Each soft finger of the gripper hangs from an arm, and the arm hangs from a rail. It lets a fitter move the finger in and out and turn it to follow the part's edge.

The arm lies flat against the underside of a 20 mm wide rail. Two M4 screws with 9 mm washers come up from below on the rail's centreline, about 10 mm apart, and their nuts slide along the rail. The finger's bracket, 31 mm wide, bears against the arm's underside, with two M4 screws from above, also 10 mm apart.

From the rail's centreline, the bracket's screws must set anywhere from 18 to 40 mm out. The arm must swivel 15° each way, and the fitter should be able to read how far out the finger stands.

The finger's grip bends the arm with 0.9 N m. Quantity: 1,200 a year.

Both pairs of screws are 10 mm apart, so one pair of long slots can serve rail and finger alike. The slots are 4.2 mm wide, and the centres of their round ends lie 5 and 52 mm along a plate 59 x 26 x 6 mm.

I leave out any tongue that would fit the rail's slot, because the arm could not swivel with one. It turns about one rail screw while the other slides, and clamping friction holds the setting.

The plate is milled from 6061-T6 flat bar in two set-ups. Across the slots 26 - 8.4 = 17.6 mm of width is left, with a section modulus of 106 mm³. At 0.9 N m that is about 8.5 MPa.

A scale is engraved along one edge of the top: 21 marks, 2 mm apart, with every fifth one longer. They are only 0.19 mm deep, but sharp, and they lie across the bending stress. Even if they raise it fivefold, to about 43 MPa, it stays well below the 95 MPa or so that 6061-T6 bears in fatigue.

The model, in CadQuery:

```python
"""Arm. x runs outward from its inner end, z up from its underside; as drawn in the gripper, the rail's centreline crosses it at x = 11.5."""

import cadquery as cq

edge_break = 0.4
plate_t, screw_slot = 6, 4.2
arm_l = 59
arm_w = 26
arm_corner = 3
arm_slot_from, arm_slot_to, arm_pitch = 5, 52, 10
tick_from, tick_pitch, tick_count, tick_group = 5, 2, 21, 5
tick_w, tick_depth, tick_short, tick_long = 0.4, 0.19, 2, 3.5

arm = (
    cq.Workplane("XY")
    .moveTo(0, -arm_w / 2)
    .lineTo(arm_l - arm_w / 2, -arm_w / 2)
    .threePointArc((arm_l, 0), (arm_l - arm_w / 2, arm_w / 2))
    .lineTo(0, arm_w / 2)
    .close()
    .pushPoints([((arm_slot_from + arm_slot_to) / 2, s * arm_pitch / 2) for s in (-1, 1)])
    .slot2D(arm_slot_to - arm_slot_from + screw_slot, screw_slot)
    .extrude(plate_t)
    .edges("|Z and <X")
    .fillet(arm_corner)
    .faces("<Z or >Z")
    .edges()
    .chamfer(edge_break)
)

# the scale for reading how far out the finger stands
ticks = [(tick_from + k * tick_pitch, -arm_w / 2) for k in range(tick_count)]
scale = (
    cq.Workplane("XY", origin=(0, 0, plate_t))
    .pushPoints([p for k, p in enumerate(ticks) if k % tick_group])
    .slot2D(2 * tick_short + tick_w, tick_w, 90)
    .pushPoints(ticks[::tick_group])
    .slot2D(2 * tick_long + tick_w, tick_w, 90)
    .extrude(-tick_depth, taper=45)
)

result = arm.cut(scale)
```
